Side cover of a delivery robot's tower, left and right alike: 6,000 a year, white, wiped daily. In mm, x from the tower's middle, y outward, z from the floor.

- Outline: tower 394 wide, sides crowned to R3000. Front and rear covers begin at x ±162.
- Stands on a ledge at z 290, which can have openings; the top cap begins at z 913.3.
- Steel-mounted uprights: front and rear faces at x ±145, M4 threads at y 156, z 312, 780 and 820.
- The front cover hangs by 6.3 notches 152 ahead of the middle, y 188, z 585 and 865; the cap by such notches at x ±125, y 185.5, z 903.
- Two steel bars, 20 x 6 x 490, are taped inside at x ±122 from z 302 up.
- A moving door part reaches y 181 behind the front edge. A hand leaning there with 50 N must not press the shell on to it.
- The cargo bay's finger guard, 3 thick, stands 147 to 150 ahead of the middle and reaches y 174, from z 333 to 687. The door part, there only up to y 179, passes between it and the shell, and fingers must not follow to the belts 33 mm behind. Above z 558 the front cover closes the front.

I mould it in ABS with a 3 mm wall, symmetric front to rear, so one mould serves both sides.

Two tabs, 30 mm wide, drop 6 mm into slots in the ledge and hold the foot. Six lugs lie on the uprights' front and rear faces, where a screwdriver reaches them while the tower's ends are open; no screw shows outside. A moulding this tall varies in length against the frame. So only the two lowest holes are round, and the four upper ones are 6 mm long, which gives an M4 screw 1 mm up or down.

Hollow 6 mm pegs carry the front cover and the cap. Ribs are 1.5 mm thick, half the wall, to limit sink marks. Lugs 2 mm thick would grow by draft to 2.5 at the wall, 84 % of it, and show as sinks on the white face. So they are 1.3 thick, which makes 1.8 at the wall, or 60 %. With 24 mm free beside the upright, such a lug buckles only above 160 N. Six level ribs end against the steel bars and set their place. The bars take the bending along each edge, which a 3 mm ABS wall alone would leave too soft beside the door.

The upright rib that faces the finger guard misses its need. Drawn 7 mm deep, it ends at y 183.3 and leaves a slot of 9.3 mm, which a child's test finger, 8.6 mm thick, passes. Before the mould is cut this rib and its twin must be drawn 8.5 deep, which leaves 7.8 mm. The door part then keeps 2.8 mm, of which a hand with 50 N takes 1.6. The model below still has these two ribs 7 mm deep. Above z 558 no rib narrows the slot, and it is 16 mm wide. Whether a hand can reach up to it through the open door must be tried on the first tower.

CAD program (build123d, mm):

```python
"""Side shell. Drawn on the right; it is symmetric, so that one mould serves both sides."""

import math
from functools import cache
from build123d import *

SIDES, FAR = (-1, 1), 500  # FAR lies beyond every piece
UP, DOWN, FRONT, REAR, ACROSS = (0, 0, 1), (0, 0, -1), (-1, 0, 0), (1, 0, 0), (0, 1, 0)
CLEAR = {3: 3.4, 4: 4.5, 5: 5.5, 6: 6.6, 8: 9, 10: 11}  # clearance holes by thread
LONG_HOLE = (6, CLEAR[4])  # for M4 screws that lie far apart in a moulding, whose shrinkage scatters


def pair(x, y):
    """A point and its twin on the other side of the robot."""
    return [(x, side * y) for side in SIDES]


def four(x, y):
    return pair(-x, y) + pair(x, y)


LENGTH, WIDTH, CORNER_R = 462, 394, 62
SIDE_R, END_R = 3000, 2000
BODY_PLAN = (0, WIDTH, SIDE_R)  # x of the widest place, width there, radius of the sides
WALL, RIB_T, ROOT_R, SEAM, DRAFT = 3, 1.5, 0.75, 0.3, 0.5
SEAM_X = 162  # upright seams of the shells
SILL_Z = 290
LINTEL_Z = 558
CAP_Z = 913
CAP_PEGS = four(125, 185.5)
CAP_PEG_Z = 903
SHELL_SCREW_ZS, SHELL_LUG, PEG_X, PEG_ZS, PEG_D = (312, 780, 820), (24, 1.3), 152, (585, 865), 6
STIFFENER = (20, 6, 490)
STIFFENER_X = 122
SIDE_RIB_ZS, SIDE_RIB_Y = range(410, 711, 60), 183  # level ribs between the bars, and their crest
FINGER_Y = 189.2
SHELL_TAB_X, SHELL_TAB_W, SHELL_TAB_DEEP = 70, 30, 6
BAR = 20
UPRIGHT_X = 135
UPRIGHT_Y = 156
BAY_H = 400
BAY_EAR_X = -UPRIGHT_X - BAR / 2
BAY_Z = SILL_Z + SEAM + BAY_H / 2
EAR_ZS = (333, BAY_Z + BAY_H / 2 - 3)
GUARD_BACK_X = BAY_EAR_X - 2


def tan(degrees):
    return math.tan(math.radians(degrees))


@cache
def plan_arcs(form):
    """Centre and angle of a plan's eight arcs about its widest place, clockwise from the right side."""
    middle, width, side_r = form
    side, end = Vector(0, width / 2 - side_r), Vector(LENGTH / 2 + middle - END_R, 0)
    a, b, span = side_r - CORNER_R, END_R - CORNER_R, (end - side).length
    along = (end - side) / span
    foot = (a * a - b * b + span * span) / (2 * span)
    corner = side + along * foot + Vector(along.Y, -along.X) * math.sqrt(a * a - foot * foot)
    side_turn, end_turn = math.degrees(math.asin(corner.X / a)), math.degrees(math.asin(corner.Y / b))
    corner_turn = 90 - side_turn - end_turn
    half = [(side, 2 * side_turn), (corner, corner_turn), (end, 2 * end_turn), (Vector(corner.X, -corner.Y), corner_turn)]
    return half + [(-centre, turn) for centre, turn in half]


def round_plan(shape, form):
    """Carries a shape from the middle of the right side round the plan, arc by arc."""
    centre, turn = plan_arcs(form)[0]
    shape = shape.rotate(Axis(centre, UP), turn / 2)
    for centre, turn in plan_arcs(form):
        yield shape, Axis(centre, DOWN), turn
        shape = shape.rotate(Axis(centre, DOWN), turn)


def plan(out, z=0, form=BODY_PLAN):
    """The plan, offset outward by out."""
    arcs = [[Vector(point) for point in (start, start.rotate(axis, turn / 2), start.rotate(axis, turn))]
            for start, axis, turn in round_plan(Vertex(0, form[1] / 2 + out, z), form)]
    return Face(Wire([Edge.make_three_point_arc(*points) for points in arcs[::-1]]))


@cache
def skin(*rows, form=BODY_PLAN):
    """A solid whose outline runs round the plan through rows of (height, offset) or (height, offset, blend radius)."""
    middle, width, _ = form
    outline = Wire.make_polygon([(width / 2 + out, z) for z, out, *_ in rows], close=False)
    for z, out, *blend in rows:
        if blend:
            outline = outline.fillet_2d(blend[0], [outline.vertices().sort_by_distance((width / 2 + out, z))[0]])
    outline = outline.transform_shape(Plane.YZ.reverse_transform)
    faces = [Face.revolve(edge, turn, axis) for wire, axis, turn in round_plan(outline, form) for edge in wire.edges()]
    return Solid(Shell(faces + [plan(row[1], row[0], form) for row in (rows[0], rows[-1])])).fix().translate((middle, 0, 0))


def tower(out, form=BODY_PLAN):
    return skin((0, out), (1000, out), form=form)


def block(x=(-FAR, FAR), y=(-FAR, FAR), z=(-50, 1100)):
    """The room between pairs of limits."""
    x, y, z = sorted(x), sorted(y), sorted(z)
    return Solid.make_box(x[1] - x[0], y[1] - y[0], z[1] - z[0], Plane((x[0], y[0], z[0])))


def rod(start, way, d, length, draft=0.0):
    """A round pin from start along way; with draft it grows on its way."""
    base = Plane(start, z_dir=way)
    return Solid.make_cone(d / 2, d / 2 + length * tan(draft), length, base) if draft else Solid.make_cylinder(d / 2, length, base)


def blade(point, way, along, size, before=0):
    """A rib or tab that grows by the draft on its way into a wall. It has its size at point."""
    tip = Plane(point, x_dir=along, z_dir=way).offset(-before)
    return Solid.extrude_taper(Face.make_rect(*(k - 2 * before * tan(DRAFT) for k in size), tip), Vector(way) * (before + 70), -DRAFT)


def ribs(places, heights, deep, out=0, side=False):
    """Upright ribs inside the front wall, or the right one, that lies at this offset of the plan."""
    half, crown, way = (WIDTH / 2, SIDE_R, ACROSS) if side else (LENGTH / 2, END_R, FRONT)
    crests = [Vector(way) * (half + out - WALL - deep - k * k / (2 * crown)) + Vector(REAR if side else ACROSS) * k for k in places]
    return [blade(crest + (0, 0, sum(heights) / 2), way, UP, (heights[1] - heights[0], RIB_T)) & tower(out - WALL / 2) for crest in crests]


def add_rooted(solids, radius=ROOT_R):
    """Adds ribs, bosses or walls to the piece in hand, and blends their roots."""
    add(solids)
    fillet(edges(Select.NEW), radius)


def screw_hole(start, way, length, along=None):
    """Clears an M4 screw from start along way: a round hole, or a long one that lies along along."""
    if along is None:
        return rod(start, way, CLEAR[4], length)
    with BuildPart() as hole:
        with BuildSketch(Plane(start, x_dir=along, z_dir=way)):
            SlotOverall(*LONG_HOLE)
        extrude(amount=length)
    return hole.part


def shell_tabs(grow=0.0, sides=SIDES):
    """Tabs under the side shells, or their slots in the ledge."""
    band = tower(grow + 0.8 - WALL) - tower(-WALL - 1.5 - grow)
    half = SHELL_TAB_W / 2 + grow
    return [band & block((x - half, x + half), (0, side * FAR), (SILL_Z - SHELL_TAB_DEEP - grow, SILL_Z + 4)) for x in (-SHELL_TAB_X, SHELL_TAB_X) for side in sides]


def panel(out, x, z, y=(-FAR, FAR)):
    """A piece of the body's wall."""
    return (tower(out) - tower(out - WALL)) & block(x, y, z)


def lug_holes():
    """Holes through the side shell's rear lugs: round by the sill that it stands on, and long ones above."""
    return Part() + [screw_hole((UPRIGHT_X, UPRIGHT_Y, z), REAR, 100, along=UP if z > SHELL_SCREW_ZS[0] else None) for z in SHELL_SCREW_ZS]


half, lug_x = SEAM_X - SEAM, UPRIGHT_X + (BAR + SHELL_LUG[1]) / 2
with BuildPart() as shell:
    add(panel(0, (-half, half), (SILL_Z, CAP_Z), (0, FAR)))
    add(shell_tabs(sides=(1,)))
    # Lugs lie on the uprights' front and rear faces, and are screwed there while the tower's ends are open
    add_rooted([blade((s * lug_x, UPRIGHT_Y + 5, z), ACROSS, UP, SHELL_LUG, 13) & tower(-WALL / 2) for s in SIDES for z in SHELL_SCREW_ZS])
    add([lug_holes(), lug_holes().mirror(Plane.YZ)], mode=Mode.SUBTRACT)
    for tip in [(s * PEG_X, FINGER_Y - 4.5, z) for s in SIDES for z in PEG_ZS] + [(x, y - 2, CAP_PEG_Z) for x, y in CAP_PEGS if y > 0]:
        add((rod(tip, ACROSS, PEG_D, 20, DRAFT) & tower(-WALL / 2)) - (rod(tip, ACROSS, PEG_D / 2, 20, -DRAFT) & tower(-WALL)))
    add_rooted(ribs((-45, 45), (SILL_Z + 12, CAP_Z - 25), 7, side=True))
    guard = GUARD_BACK_X - WALL / 2
    add_rooted(ribs((guard, -guard), (EAR_ZS[0], LINTEL_Z), 7, side=True))  # the front one faces the bay's finger guard, and leaves 9 mm there for the door part
    across = 2 * STIFFENER_X - STIFFENER[0] - 2  # the stiffeners are laid against the ends of these ribs
    add([blade((0, SIDE_RIB_Y, z), ACROSS, REAR, (across, RIB_T)) & tower(-WALL / 2) for z in SIDE_RIB_ZS])

result = shell.part
```
